- Job: keep rain and sun off the electronics on top of a cargo drone's round hub.
- Datum: centre of the hub plate's top face. The plate's radius is 190 mm.
- Seal: a foam tape on the plate, 5 mm wide, centred on radius 186 mm, 1.5 mm thick and to be squeezed to 1 mm.
- Fixing points: three posts with M4 threads, 10 mm high, at radius 173 mm and at 30°, 150° and 270°.
- To cover: a flight controller in the middle, 45 mm high, and boxes 16 mm high out to radius 142 mm.
- Room: inside radius 190 mm, and under 100 mm high, so that a satellite antenna beside it sees the sky.
- Outdoors, -10 to 40 °C, with rotor wash.
- 200 a year.

This is a light cover with no structural load, wanted 200 times a year. Vacuum-formed ABS needs only one raised tool and three small plugs, where an injection mould 374 mm across would be hard to pay back. The sheet is capped with ASA against sunlight.

The wall is 2 mm at the crown and the rim, and about 1.7 mm round the shoulder. The side leans in 6 mm over its 40 mm height, about 8.5°, so the dome lifts off the tool. The rim has a radius of 187 mm and stands 1 mm above the plate, on the squeezed tape. The crown is 78 mm above the rim, which leaves 32 mm over the flight controller.

Three recesses bring the sheet down to the posts. Their undersides are 9 mm above the rim, so they meet the 10 mm posts as the tape reaches 1 mm: the posts set the squeeze, not the screws' torque. Each recess runs out through the side, so water drains from the screw head. Its walls have 4° of draft. Walls and floor are drawn 1 mm thick, because the sheet thins there: a recess has about 2,300 mm² of walls and floor, formed from 1,180 mm² of dome, so 2 mm comes down to about 1 mm on average. The undersides lie on the tool and keep their height. In forming, a plug pushes the sheet evenly into each recess; without it the floor, which the sheet reaches last, would be thinner still. Under each screw a 12 x 1 mm washer spreads the pull on the thin floor, where the head alone would bear on 7.6 mm. The washer lies on a flat 14 mm wide, and leaves an M4 x 6 screw 4 mm of thread in the post. Holes of 4.5 mm are drilled in a jig.

CAD program (CadQuery, mm):

```python
"""Dome. z = 0 is its rim, 1 mm above the hub plate's top face."""

import math
import cadquery as cq

M4_CLEAR = 4.5
DOME_R, DOME_H, DOME_WALL = 187, 78, 2
SHOULDER_R, SHOULDER_H, SHOULDER_ROUND = 181, 40, 12
CROWN_R, DOME_BULGE = 81, 1.5
RECESS_AT, RECESS_R, RECESS_DRAFT, RECESS_ROUND = 173, 10.5, 4, 3.5
RECESS_ANGLES, RECESS_WALL, RECESS_FLOOR = (30, 150, 270), 1, 1     # the sheet thins by half in the recesses, even with plugs; a 12 mm washer goes under each screw
DOME_POST_H, DOME_GAP = 10, 1
DOME_SEAT = DOME_POST_H - DOME_GAP      # the recesses' undersides above the rim


def sin(degrees):
    return math.sin(math.radians(degrees))


def cos(degrees):
    return math.cos(math.radians(degrees))


def polar(r, angle):
    return r * cos(angle), r * sin(angle)


def holes(points, d, low, high):
    return cq.Workplane("XY", origin=(0, 0, low)).pushPoints(points).circle(d / 2).extrude(high - low)


DOME_POSTS = [polar(RECESS_AT, a) for a in RECESS_ANGLES]


def shoulder_round(rim, shoulder, centre, radius, r):
    """Start, middle and end of the round between the straight side and the crown's arc."""
    up = (shoulder - rim).normalized()
    inward = cq.Vector(-up.y, up.x)
    corner = shoulder + inward * r
    reach = corner - centre
    along = reach.dot(up)
    middle = corner + up * (math.sqrt(along**2 - reach.dot(reach) + (radius - r) ** 2) - along)
    return (
        middle - inward * r,
        middle + (shoulder - middle).normalized() * r,
        centre + (middle - centre).normalized() * radius,
    )


def shared_edges(body, skin, recess_skin):
    """The edges of the body that run along both skins: the mouth of a recess."""
    def on_both(edge):
        middle = cq.Vertex.makeVertex(*edge.positionAt(0.5).toTuple())
        return recess_skin.distance(middle) < 0.01 and skin.distance(middle) < 0.01

    return body.edges().filter(on_both)


def dome_body(inset, skirt=0):
    """The dome as a solid, less a skin of that thickness; a skirt carries its side on below the rim."""
    lean = (DOME_R - SHOULDER_R) / SHOULDER_H
    shoulder = cq.Vector(SHOULDER_R - inset * 0.8, SHOULDER_H - inset * 0.55)
    crown = cq.Vector(CROWN_R - inset * 0.1, DOME_H - inset)
    rim = cq.Vector(DOME_R - inset + lean * skirt, -skirt)

    chord = shoulder - crown
    outward = cq.Vector(-chord.y, chord.x).normalized()
    bulge = (crown + shoulder) * 0.5 + outward * DOME_BULGE
    radius = chord.Length**2 / (8 * DOME_BULGE) + DOME_BULGE / 2
    start, middle, end = shoulder_round(rim, shoulder, bulge - outward * radius, radius, SHOULDER_ROUND - inset)
    body = (
        cq.Workplane("XZ")
        .moveTo(0, -skirt)
        .lineTo(rim.x, rim.y)
        .lineTo(start.x, start.y)
        .threePointArc((middle.x, middle.y), (end.x, end.y))
        .threePointArc((bulge.x, bulge.y), (crown.x, crown.y))
        .lineTo(0, crown.y)
        .close()
        .revolve(360, (0, 0, 0), (0, 1, 0))
    )

    thinned = inset / DOME_WALL * RECESS_WALL
    floor, r = DOME_SEAT + RECESS_FLOOR * (1 - inset / DOME_WALL), RECESS_R + thinned
    recess = (
        cq.Workplane("XY", origin=(0, 0, floor))
        .center(RECESS_AT + 20, 0)
        .slot2D(40 + 2 * r, 2 * r)
        .extrude(DOME_H / 1.5, taper=-RECESS_DRAFT)
        .faces("<Z").edges()
        .fillet(RECESS_ROUND + 0.7 * thinned)
    )
    for angle in RECESS_ANGLES:
        tool = recess.rotate((0, 0, 0), (0, 0, 1), angle)
        skin, recess_skin = body.val().Shells()[0], tool.val().Shells()[0]
        body = shared_edges(body.cut(tool), skin, recess_skin).fillet(RECESS_ROUND - inset)
    return body


result = (
    dome_body(0)
    .cut(dome_body(DOME_WALL, 1))
    .cut(holes(DOME_POSTS, M4_CLEAR, DOME_SEAT - 1, DOME_SEAT + RECESS_FLOOR + 1))
)
```
